- Carries a needle manifold in front of a vertical ball rail and is raised by a nut that it only rests on.
- Datum: middle of the rail block's mounting face; x away from the face, y rearward, z up.
- Block: M3 at y ±10, z ±7.5; its datum side is y -13.5.
- Manifold: 82 x 16 mm side face, y -124 to -42, z -14.5 to 1.5. On z -3.5: M3 at y -112 and -57, a 2.5 mm dowel at -50, a 4 mm eccentric pin at -103 (throw 0.5) that levels it.
- Nut: top face z 19.5, axis x 18, y 8. Its 6 mm screw passes up through the arm, which is slid on sideways, toward +x.
- Wall window at y -47: nothing above z 5.
- Light barrier: beam at z -15, slot y 15 to 23, free at the top of the stroke, cut below it.
- Jammed, the nut pushes with 80 N. Saline and dilute bleach splash it.
- 1,500 a year.

Rail, manifold and nut lie near one plane, so the arm is a flat blade with one tab bent over the nut. It is specified in stainless 304, 3 mm thick, without a coating, which would spoil the seats. That does not meet the splashes: 304 pits where saline or bleach dries on it. The material must change to stainless 316 of the same thickness. Bleach must still be wiped off with water, since in time it pits 316 too.

The blade is 16 mm high through the window and rises behind it. If the manifold's front end jams, 80 N acts 85 mm from the neck: 80 x 85 / (3.04 x 16² / 6) = 52 MPa. The tab, 26 mm wide, sees 80 x 16.5 / (26 x 3.04² / 6) = 33 MPa at its root. Both are far below yield.

The slot in the tab is 7.4 mm wide and open at the tip, so the arm slides onto the screw from the side.

Two dowels square the arm to the block's datum side. The manifold's pin holes are reamed in the same jig. Its front screw has an upright slot, which follows the half degree that the eccentric pin gives. The blade's rear edge, at y 21, cuts the light beam, so no separate flag is needed.

CAD program (CadQuery, mm):

```python
"""Head arm. Origin: the washer's, with axes as in the brief, whose datum lies here at (-64.04, 33, 93.5)."""

from math import cos, radians, sin
import cadquery as cq

SIDES = (-1, 1)
M3_CLEAR = 3.4
PRESS = 0.02
DOWEL_D = 2.5
DOWEL_TIGHT = DOWEL_D - PRESS
HEAD_X = -61
HEAD_Z = 79
HEAD_H = 16
HEAD_FRONT = -91
HEAD_SCREW_Y = (-79, -24)
HEAD_SCREW_Z = 11
HEAD_PIN_Y = -17
LEVEL_PIN_Y = -70
LEVEL_PIN_D = 4
LEVEL_THROW = 0.5
RAIL_Y = 33
BLOCK_Z = 93.5
BLOCK_W = 27
BLOCK_HOLES = [(y * 10, z * 7.5) for y in SIDES for z in SIDES]
ARM_T, ARM_R, ARM_NECK, ARM_Y, ARM_TOP, TAB_W = 3.04, 3.2, -6, (19, 54), 116, 26
ARM_X = HEAD_X - ARM_T
SPINDLE_X = -46
SPINDLE_Y = 41
SPINDLE_D = 6
BLOCK_PIN_Z = 9

BLOCK_PINS = [(RAIL_Y - (BLOCK_W + DOWEL_D) / 2, BLOCK_Z + side * BLOCK_PIN_Z) for side in SIDES]  # the rail block's datum side lies against them
HEAD_LINE = HEAD_Z + HEAD_SCREW_Z

# A blade that carries the manifold, a tab that lies on the lift nut, and a rear edge that shades the home sensor
shoulder = ARM_TOP - ARM_T - ARM_R
blade = (
    cq.Workplane("YZ", origin=(ARM_X, 0, 0))
    .polyline([
        (HEAD_FRONT + 1, HEAD_Z),
        (ARM_Y[1], HEAD_Z),
        (ARM_Y[1], shoulder),
        (ARM_Y[0], shoulder),
        (ARM_NECK, HEAD_Z + HEAD_H),
        (HEAD_FRONT + 1, HEAD_Z + HEAD_H),
    ])
    .close()
    .extrude(ARM_T)
)
blade = (
    blade.edges("|X")
    .edges(cq.selectors.NearestToPointSelector((ARM_X + ARM_T / 2, ARM_NECK, HEAD_Z + HEAD_H)))
    .fillet(12)
)
blade = blade.edges("|X").edges("<Y").fillet(2)

holes = cq.Workplane("YZ", origin=(ARM_X, 0, 0))
for d, places in (
    (M3_CLEAR, [(HEAD_SCREW_Y[1], HEAD_LINE), *[(RAIL_Y + y, BLOCK_Z + z) for y, z in BLOCK_HOLES]]),
    (DOWEL_TIGHT, [(HEAD_PIN_Y, HEAD_LINE), *BLOCK_PINS]),
    (LEVEL_PIN_D + PRESS, [(LEVEL_PIN_Y, HEAD_LINE)]),
):
    blade = blade.cut(holes.pushPoints(places).circle(d / 2).extrude(ARM_T))
blade = blade.cut(
    holes.pushPoints([(HEAD_SCREW_Y[0], HEAD_LINE)])
    .slot2D(2 * LEVEL_THROW + M3_CLEAR, M3_CLEAR, 90)
    .extrude(ARM_T)
)

tip = SPINDLE_X + 8
bend_x = HEAD_X + ARM_R
outer = ARM_R + ARM_T
tab = (
    cq.Workplane("XZ", origin=(0, SPINDLE_Y, 0))
    .moveTo(ARM_X, shoulder)
    .threePointArc(
        (bend_x - outer * cos(radians(45)), shoulder + outer * sin(radians(45))),
        (bend_x, ARM_TOP),
    )
    .lineTo(tip, ARM_TOP)
    .lineTo(tip, ARM_TOP - ARM_T)
    .lineTo(bend_x, ARM_TOP - ARM_T)
    .threePointArc(
        (bend_x - ARM_R * cos(radians(45)), shoulder + ARM_R * sin(radians(45))),
        (HEAD_X, shoulder),
    )
    .close()
    .extrude(TAB_W / 2, both=True)
)
spindle_slot = (
    cq.Workplane("XY", origin=(SPINDLE_X + 8, SPINDLE_Y, ARM_TOP))
    .slot2D(2 * 8 + SPINDLE_D + 1.4, SPINDLE_D + 1.4)
    .extrude(-ARM_T)
)

result = blade.union(tab).cut(spindle_slot)
```
